A piston rod pushes this slide 10 mm forward to shear welding wire, and a spring draws it back. Measure from the middle of its rear lower edge, x forward, z up.

- Guide: a channel 38.1 wide, with keepers 12.31 above its floor and 26 apart. Play 0.04 in all, in width and in height.
- Moving insert: 19.05 square, 6.35 thick, on a 0.3 shim. Its underside is at z 12.57, its edge at x 35.05 and its hole at x 25.5. It must be pulled hard against its rear support.
- Rod coupler on the axis at z 20: a 16 flange behind the slide, a neck 8 in diameter and 5.1 long, then a head 13.5 across and 6 long. It is already in place when the slide is lowered from above. Lash along the rod: 0.1.
- Loads: 2,070 N push, 105 N pull, and blows on the coupler's head estimated at 8 kN.
- Grease arrives at the near flank, x 11.5, z 7, and must reach both flanks.

Sliding faces want hardness, but the part that takes blows wants toughness. The slide is milled from pre-hardened 42CrMo4. Only its sole and flanks are induction hardened; the running faces and the insert's seat are then ground.

The body is 38.06 wide and 12.27 thick. A lug 25.4 wide rises between the keepers, clearing each by 0.3 mm. Its front face, at x = 16, backs the insert. The cutting edge lies only 1.1 mm below the rod's axis, so the cut hardly tips the slide. The M6 thread sits 0.1 mm nearer the lug than the insert's hole, which draws the insert home.

The T-slot opens downward, so the slide drops over the coupler. Its lips are 5 mm thick and 10.2 apart. The pocket behind them has round ends, which leaves the lips no sharp root. A 0.8 chamfer round the sole leads it in.

Each flank has a grease groove, and a 4 mm cross hole joins the two.

The model, in CadQuery:

```python
"""Slide. Its origin is the middle of the rear lower edge; forward is -X here, so the brief's x values are negative."""

import cadquery as cq

M6 = (6, 1, 5)
INSERT_W = 19.05
INSERT_T = 6.35
DRAW_IN = 0.1
GUIDE_PLAY, SHEAR_PLAY = 0.04, 0.04  # the edges pass 0.08 apart, and 0.04 with the slide lifted against its keepers
SHIM_T = 0.3
BLOCK_EDGE = 0.3
AXIS_H, SHEAR_H = 41, 40
KEEPER_L = 47
KEEPER_SEAT_H = SHEAR_H - INSERT_T - SHIM_T - SHEAR_PLAY
CHANNEL_W, CHANNEL_FLOOR = 38.1, 21
NIPPLE_X, NIPPLE_H, GREASE_D = -KEEPER_L / 2, 28, 4
SLIDE_REAR_X, SLIDE_L, LUG_L, LUG_W, LUG_TOP, SLIDE_CORNER = -12, 34.5, 16, 25.4, 52.5, 2
SLIDE_W, SLIDE_T, SLIDE_H = CHANNEL_W - GUIDE_PLAY, KEEPER_SEAT_H - CHANNEL_FLOOR - GUIDE_PLAY, LUG_TOP - CHANNEL_FLOOR
SLIDE_AXIS = AXIS_H - CHANNEL_FLOOR
TEE_NECK_W, TEE_LIP, TEE_W, TEE_DEPTH = 10.2, 5, 20, 11.8  # T-slot for the coupler, open downward
TEE_H, TEE_R = SLIDE_AXIS + 7.5, 0.762  # its head is a round-ended pocket, so the lips have no sharp root
SOLE_CHAMFER = 0.8  # leads the slide over the coupler and into the channel, and clears the channel's corners
LUG_RELIEF_W, LUG_RELIEF_DEPTH, LUG_RELIEF_R = 4.763, 0.8, 0.762  # for the grinding wheel and the moving insert's rear edge
GREASE_GROOVE_W, GREASE_GROOVE_DEPTH, GREASE_GROOVE_L, GREASE_CROSS_X = 4.763, 0.6, 14, -15
MOVING_INSERT_X = -LUG_L - INSERT_W / 2
MOVING_SCREW_X = MOVING_INSERT_X + DRAW_IN

SLIDE_GREASE = (NIPPLE_X - SLIDE_REAR_X, NIPPLE_H - CHANNEL_FLOOR)


def tee_pocket():
    return (
        cq.Workplane("XY")
        .center(-(TEE_LIP + TEE_DEPTH) / 2, 0)
        .slot2D(TEE_W, TEE_DEPTH - TEE_LIP, 90)
        .extrude(TEE_H)
        .faces(">Z")
        .edges()
        .fillet(TEE_R)
    )


plate = (
    cq.Workplane("XY", origin=(-SLIDE_L, 0, 0))
    .box(SLIDE_L, SLIDE_W, SLIDE_T, centered=(False, True, False))
    .edges("|Z and <X")
    .fillet(SLIDE_CORNER)
)
lug = (
    cq.Workplane("XY", origin=(-LUG_L, 0, 0))
    .box(LUG_L, LUG_W, SLIDE_H, centered=(False, True, False))
    .faces(">Z")
    .edges()
    .chamfer(BLOCK_EDGE)
)
tee_neck = cq.Workplane("YZ").slot2D(2 * SLIDE_AXIS + TEE_NECK_W, TEE_NECK_W, 90).extrude(-TEE_LIP)
part = plate.union(lug).cut(tee_pocket()).cut(tee_neck)
part = part.faces("<Z").edges().chamfer(SOLE_CHAMFER)

floor, front = SLIDE_T - LUG_RELIEF_DEPTH, -LUG_L - LUG_RELIEF_W
relief = (
    cq.Workplane("XY", origin=(front, 0, floor))
    .box(LUG_RELIEF_W, 2 * SLIDE_W, LUG_RELIEF_DEPTH, centered=(False, True, False))
    .edges("|Y and <Z")
    .fillet(LUG_RELIEF_R)
)
part = part.cut(relief)

screw_hole = cq.Workplane("XY").moveTo(MOVING_SCREW_X, 0).circle(M6[0] / 2).extrude(SLIDE_T)
part = part.cut(screw_hole)

# grease crosses to the far flank
grease_cross = cq.Workplane("XZ").moveTo(GREASE_CROSS_X, SLIDE_GREASE[1]).circle(GREASE_D / 2).extrude(SLIDE_W, both=True)
part = part.cut(grease_cross)

for y in (-SLIDE_W / 2, SLIDE_W / 2 - GREASE_GROOVE_DEPTH):
    groove = (
        cq.Workplane("XZ", origin=(0, y, 0))
        .center(*SLIDE_GREASE)
        .slot2D(GREASE_GROOVE_L + GREASE_GROOVE_W, GREASE_GROOVE_W)
        .extrude(-GREASE_GROOVE_DEPTH)
    )
    part = part.cut(groove)

result = part
```
